Five heat-proof wires in a sleeve 16 mm across must pass from a cabinet, through an insulation pan, to terminals in front of it, without chafing on sheet edges or lying bare in the fibre board. The pan's floor has a slot 19.5 mm wide that lets a part shift 6 mm backward from its working place. Taking that working axis and the floor's underside as datum, the pan's front wall has its outer face 98 mm forward and a 19.5 mm hole 49.4 mm up. The wall is 1.5 mm thick. The cabinet's roof is 58.8 mm below the floor, and a plate at 200 °C is 70.4 mm above it. The part goes in from above, and a steel collar under the floor then holds it. Make 80 a year, four per table.

The two holes set the form: one leg down, one leg forward, and a right-angle bend. I use steel tube of 19.05 x 1.5 mm, which leaves a bore of 16.05 mm for the sleeve and passes the 19.5 mm holes. S235 stands the heat under the plate and can be welded to the collar.

The bend has a radius of 48 mm on the centre line, 2.5 times the diameter, so the sleeve can be drawn through without a sharp corner. The lower leg ends 48.6 mm below the pan's floor, about 10 mm above the cabinet. The front leg passes the wall by only 3 mm. With the wall's thickness that is 4.5 mm of engagement, so the tube can drop in at the back of the slot and slide forward into the hole.

The model, in CadQuery:

```python
"""Lead conduit. The origin is where the centre lines of the two legs cross, 49.4 mm above the underside of the pan's floor; the front is at -Y."""

import cadquery as cq

CONDUIT_D, CONDUIT_WALL, CONDUIT_R, CONDUIT_RUN, CONDUIT_DROP = 19.05, 1.5, 48, 101, 98
outside = CONDUIT_D
bore = CONDUIT_D - 2 * CONDUIT_WALL
below = 0
ahead = 0

path = (
    cq.Workplane("YZ")
    .moveTo(0, -CONDUIT_DROP - below)
    .lineTo(0, -CONDUIT_R)
    .tangentArcPoint((-CONDUIT_R, 0), relative=False)
    .lineTo(-CONDUIT_RUN - ahead, 0)
)

tube = (
    cq.Workplane("XY", origin=(0, 0, -CONDUIT_DROP - below))
    .circle(outside / 2)
    .circle(bore / 2)
    .sweep(path)
)

result = tube
```
